Please design one block that serves three places on the bed of a moving table. Two of them carry a rubber buffer; two hold the bed's end plates.

Datum: the bed's middle line and the flat floor that the block stands on. A trough 40 wide runs along the middle. A belt in it, 21 wide over both strands, rises 9 above the floor and must pass. Two rail seats, 15.2 wide and 1 deep, run along the floor 30 either side, and the bed has M4 threads in them, 31 either side. Its walls are 94 apart inside, and a cover lies 27.5 above the floor at the edges. The buffer has an M4 stud, on the middle line, 19 up. The end plate has M4 clearance holes 38 either side, 17 up. Along the bed there is room for 10.

At worst 9.5 kg arrives at 0.5 m/s, and the buffer yields 4 mm. We build 200 machines a year. That makes 600 blocks a year.

The load comes first. Half of 9.5 x 0.5² is 1.2 J; over 4 mm that is 300 N on average and about 600 N at the peak, if the rubber is linear.

The block has to bridge the trough, so it is an arch: 92 wide, 23 high and 10 thick, with an opening 40 wide and 12 high. The belt passes 3 mm below the crown. The crown is 11 mm high. Between the screws, 62 mm apart, and less the buffer's 4 mm hole, it sees 600 x 62 / 4 / 117 = 80 MPa. Aluminium 6061-T6 bears that easily.

It is milled from flat bar. Two M4 screws go down through it into the bed. Each foot spans a rail seat and bears on the floor either side of it. The three level holes, for the buffer and the end plate, are M4 and go right through, so one piece fits all three places either way round.

The model, in CadQuery:

```python
"""Y end block. Bridges the belt's trough.

x runs along the bed, y across it from its middle line, and z up from the bottom of the rail seats,
1 below the floor that the block stands on. So heights here are 1 more than from the floor.
"""

import cadquery as cq

CLEAR = {3: 3.4, 4: 4.5, 5: 5.5, 6: 6.6, 8: 9}
TROUGH_HALF = 20
SEAT_DEPTH = 1
BUFFER_Z = 20
Y_HALF = 51
END_BLOCK_T, Y_BLOCK_TOP, Y_BLOCK_PORT, Y_BLOCK_SCREW = 10, 24, (38, 18), 31

trough = (
    cq.Workplane("XY", origin=(0, 0, SEAT_DEPTH))
    .box(END_BLOCK_T, 2 * TROUGH_HALF, 13 - SEAT_DEPTH, centered=(True, True, False))
    .edges("|X and >Z")
    .fillet(6.5)
)

result = (
    cq.Workplane("XY", origin=(0, 0, SEAT_DEPTH))
    .box(END_BLOCK_T, 2 * (Y_HALF - 5), Y_BLOCK_TOP - SEAT_DEPTH, centered=(True, True, False))
    .cut(trough)
    .faces(">Z")
    .workplane(origin=(0, 0, 0))
    .pushPoints([(0, -Y_BLOCK_SCREW), (0, Y_BLOCK_SCREW)])
    .hole(CLEAR[4])
    .faces(">X")
    .workplane(origin=(0, 0, 0))
    .pushPoints([(-Y_BLOCK_PORT[0], Y_BLOCK_PORT[1]), Y_BLOCK_PORT, (0, BUFFER_Z)])
    .hole(4)
)
```
